Below the twist servo of a humanoid's upper arm hangs the elbow servo. Design what holds one to the other; we need six a year, alike for both arms.

Let the twist servo's horn face be zero, looking down. It has eight M2.5 threads on a 22 mm circle, of which we use the four that lie 22.5° off the line across the arm, and a 10 mm hub that stands 2 mm proud. The elbow axis runs across the arm, 52 mm below. The elbow servo's case is 33.5 mm deep fore and aft and 44 mm wide, and its upper end is 7.25 mm below zero. In its front and rear faces are M2.5 threads 16 mm below zero, 12 mm to each side of the middle; check their places on the bought servo before any sheet is cut.

When the elbow folds to 120°, the forearm's nearest corner lies 23 mm below zero, 20.2 mm ahead of the arm's centre line. From there its near face rises, leaning 22° forward of the vertical. Either servo can apply 4.8 N m. Keep it light.

A U of sheet reaches both sets of threads with two bends. I use 2 mm 5052-H32 aluminium, which bends cleanly at an inner radius of 2 mm; it is laser-cut and then anodised black.

The back lies on the horn, with a 10.3 mm hole for the hub. Between it and the servo remain 5.25 mm, enough for the 2.5 mm screw heads. The legs stand 33.7 mm apart, which gives the case 0.1 mm of play on each side.

Elbow torque becomes an up-and-down couple between the front and rear screws: 4.8/0.0335 = 143 N on each leg, or 72 N a screw. One row of two in each leg is enough. The legs end at 23 mm and their outer faces are 18.9 mm from the centre line, so the folded forearm passes in front of them. The front screws' heads reach 21.4 mm, and their lower edges are 4.75 mm above the forearm's corner. There the forearm is 20.2 + 4.75 × tan 22° = 22.1 mm ahead, which clears them by 0.7 mm. The width is 46 mm, 1 mm beyond the case on each side.

The model, in FreeCAD:

```python
"""Elbow carrier."""

import math
import FreeCAD as App
import Part
from FreeCAD import Vector

ELBOW = 52
THREAD = {2.5: (2.9, 5.2, 4.5, 2), 3: (3.4, 6.4, 5.5, 2.5), 4: (4.5, 7.8, 7, 3), 5: (5.5, 9.5, 8.5, 4)}
PLAY = 0.3
SERVO_W = 33.5
SERVO_SIDE = SERVO_W / 2
HORN_CIRCLE = 22
HUB_D = 10
SIDE_ROWS = (4, 36)
HOLE_Z = 12
SHEET = 2
CARRIER_W, CARRIER_L, CARRIER_PLAY = 46, 23, 0.1
BOTH = (1, -1)


def screw_holes(seats, size, grip):
    """Clearance holes under screw heads."""
    hole = THREAD[size][0] / 2
    return [Part.makeCylinder(hole, grip + 0.2, at - out * (grip + 0.1), out) for at, out in seats]


def ring_of(diameter, angles):
    return [(diameter / 2 * math.cos(math.radians(a)), diameter / 2 * math.sin(math.radians(a))) for a in angles]


def channel(inside, length, width):
    """A U of sheet: its back's outer face at z = 0, its legs downward."""
    out = inside / 2 + SHEET
    # The inner and outer bends share their centres
    bend_y, bend_z = inside / 2 - SHEET, -2 * SHEET

    def point(y, z):
        return Vector(-width / 2, y, z)

    def line(start, end):
        return Part.LineSegment(point(*start), point(*end)).toShape()

    def bend(side, radius, start, end):
        d = radius * math.sqrt(0.5)
        middle = point(side * (bend_y + d), bend_z + d)
        return Part.Arc(point(*start), middle, point(*end)).toShape()

    outline = Part.Wire([
        line((inside / 2, -length), (inside / 2, bend_z)),
        bend(1, SHEET, (inside / 2, bend_z), (bend_y, -SHEET)),
        line((bend_y, -SHEET), (-bend_y, -SHEET)),
        bend(-1, SHEET, (-bend_y, -SHEET), (-inside / 2, bend_z)),
        line((-inside / 2, bend_z), (-inside / 2, -length)),
        line((-inside / 2, -length), (-out, -length)),
        line((-out, -length), (-out, bend_z)),
        bend(-1, 2 * SHEET, (-out, bend_z), (-bend_y, 0)),
        line((-bend_y, 0), (bend_y, 0)),
        bend(1, 2 * SHEET, (bend_y, 0), (out, bend_z)),
        line((out, bend_z), (out, -length)),
        line((out, -length), (inside / 2, -length)),
    ])
    return Part.Face(outline).extrude(Vector(width, 0, 0))


part = channel(SERVO_W + 2 * CARRIER_PLAY, CARRIER_L, CARRIER_W)

# Round the lower corners of the legs
corners = [e for e in part.Edges
           if abs(e.CenterOfMass.z + CARRIER_L) < 0.01 and abs(e.Length - SHEET) < 0.01]
part = part.makeFillet(3, corners)

hub = Part.makeCylinder((HUB_D + PLAY) / 2, SHEET + 0.2, Vector(0, 0, -SHEET - 0.1))

# Each seat is the point under a screw head and the direction out of the sheet
horn_seats = [(Vector(x, y, -SHEET), Vector(0, 0, -1))
              for x, y in ring_of(HORN_CIRCLE, (22.5, 157.5, 202.5, 337.5))]
carrier_seats = [(Vector(x, s * (SERVO_SIDE + SHEET + CARRIER_PLAY), SIDE_ROWS[1] - ELBOW), Vector(0, s, 0))
                 for s in BOTH for x in (HOLE_Z, -HOLE_Z)]

result = part.cut([hub] + screw_holes(horn_seats + carrier_seats, 2.5, SHEET))
Part.show(result)
```
